Needed: 240 feet a year, to hold the upright of a small bracket down on a thick plate. The bracket carries an oil swivel round a vertical cylinder. Measure from the cylinder's axis and the plate's top.
- The plate has holes at (±78, 188). M10 screws come up through them and stand 13 above the plate.
- The upright is a steel plate, 260 wide and 10 thick, with its inner face 204 from the axis. A window in its middle, 90 wide, begins 18 above the thick plate.
- The cylinder's radius is 137. Guide sleeves, 106 across, stand at (±177, 177).
- Load: 40 kg down, and 1.2 kN along the upright from seal drag.
- The screws can be reached only from below.

With the screws coming from below, the foot has to be the nut. A piece of S355 flat bar, 200 × 32 × 15, is sawn off and welded along the upright's inner face. The weld lies on the bar's top edge, 55 long at each end; between them the window leaves only 3 of the upright above the bar, too little for a sound fillet. Its two M10 threads are tapped after welding, so the heat can't distort them.

The bar is 15 thick, so the screws' 13 mm is all in thread and ends below the top. The 32 width puts the holes in the middle of the bar, 16 from the upright. Its inner side is then 172 from the axis, 35 clear of the cylinder.

At 200 long it reaches 22 past each hole and stays 24 from the guide sleeves. The screws sit 156 apart, which steadies the bracket against the sideways drag.

CAD program (build123d, mm):

```python
"""Bracket foot. The origin is the middle of its underside, at (0, 188) from the cylinder's axis, on the plate's top."""

from build123d import *

FOOT_L = 200
FOOT_W = 32
FOOT_T = 15
FOOT_SCREW_X = 78
UP, DOWN = (Align.CENTER, Align.CENTER, Align.MIN), (Align.CENTER, Align.CENTER, Align.MAX)


def at(points, z, from_below=False):
    """Places on the level z, their +Z pointing out of the metal."""
    return Locations(*[Location((x, y, z), (180 if from_below else 0, 0, 0)) for x, y in points])


def hole(d, depth):
    Cylinder(d / 2, depth, align=DOWN, mode=Mode.SUBTRACT)


with BuildPart() as part:
    Box(FOOT_L, FOOT_W, FOOT_T, align=UP)
    with at([(side * FOOT_SCREW_X, 0) for side in (-1, 1)], FOOT_T):
        hole(10, FOOT_T)

result = part.part
```
